Two cable conduits loop past a robot's shoulder, and a bought clamp holds them to the upper arm. This part carries the clamp. Datum: the shoulder axis, x along the arm, z square to it, in the plane of two cast bosses.

- Bosses with M10 threads at (62, −53) and (40, 31).
- Clamp centre at (158, 8). It has an M10 stud 12 mm long, secured by a 5 mm lock nut. The arm's surface lies 8 mm behind the boss plane there.
- Two earth lugs sit at (72, −22) and (52, −10) on faces 10 mm lower; they are fitted first and get covered.
- The conduits pull with up to 100 N.
- Dusty hall, occasional washing; 200 a year.

Everything lies in one plane, so a flat laser-cut plate is enough and needs no bend. It passes over the earth lugs and reaches out to the clamp.

Thickness follows from the stud: 5 mm of plate and a 5 mm nut use 10 of its 12 mm. The end then stands 7 mm behind the plate, inside the 8 mm available. That leaves 1 mm, which is little over a cast surface: a stud that touches is ground back, by up to the 2 mm that stand out of the nut. The M10 thread is tapped through the plate, and the nut locks it.

The clamp sits 108 mm from the line of the two screws. A pull of 100 N square to the plate gives 10.8 N m. On about 100 mm of net width the modulus is 100 × 5² / 6 = 417 mm³, so S235 sees 26 MPa. The outline tapers from the bosses to a 50 mm end with rounded corners. The two fixing holes are 11 mm.

The model, in CadQuery:

```python
"""Arm clamp plate.

Here y is the brief's z; z = 0 lies on the bosses, and z points away from the arm.
The -190 in ARM_BRACKET is the place of the bosses' plane across the arm, which the plate does not use.
"""

import cadquery as cq

CLEARANCE = {3: 3.4, 4: 4.5, 5: 5.5, 6: 6.6, 8: 9, 10: 11, 12: 13.5, 16: 17.5, 20: 22, 24: 25}

ARM_BRACKET = [(62, -190, -53), (40, -190, 31)]

SHEET_T = 5
ARM_PLATE, ARM_CLAMP = [(48, -76, 12), (84, -64, 12), (180, -16, 10), (180, 34, 10), (16, 52, 14)], (158, 8)


def plate_blank(corners):
    """A flat blank through corners (x, y, radius)."""
    blank = cq.Workplane("XY").polyline([(x, y) for x, y, _ in corners]).close().extrude(SHEET_T)
    for x, y, radius in corners:
        corner = cq.selectors.NearestToPointSelector((x, y, SHEET_T / 2))
        blank = blank.edges("|Z").edges(corner).fillet(radius)
    return blank


def make_arm_clamp_plate():
    return (
        plate_blank(ARM_PLATE)
        .faces(">Z")
        .workplane(origin=(0, 0, SHEET_T))
        .pushPoints([(x, z) for x, _, z in ARM_BRACKET])
        .hole(CLEARANCE[10])
        .faces(">Z")
        .workplane(origin=(0, 0, SHEET_T))
        .pushPoints([ARM_CLAMP])
        .hole(10)  # M10 thread, right through
    )


result = make_arm_clamp_plate()
```
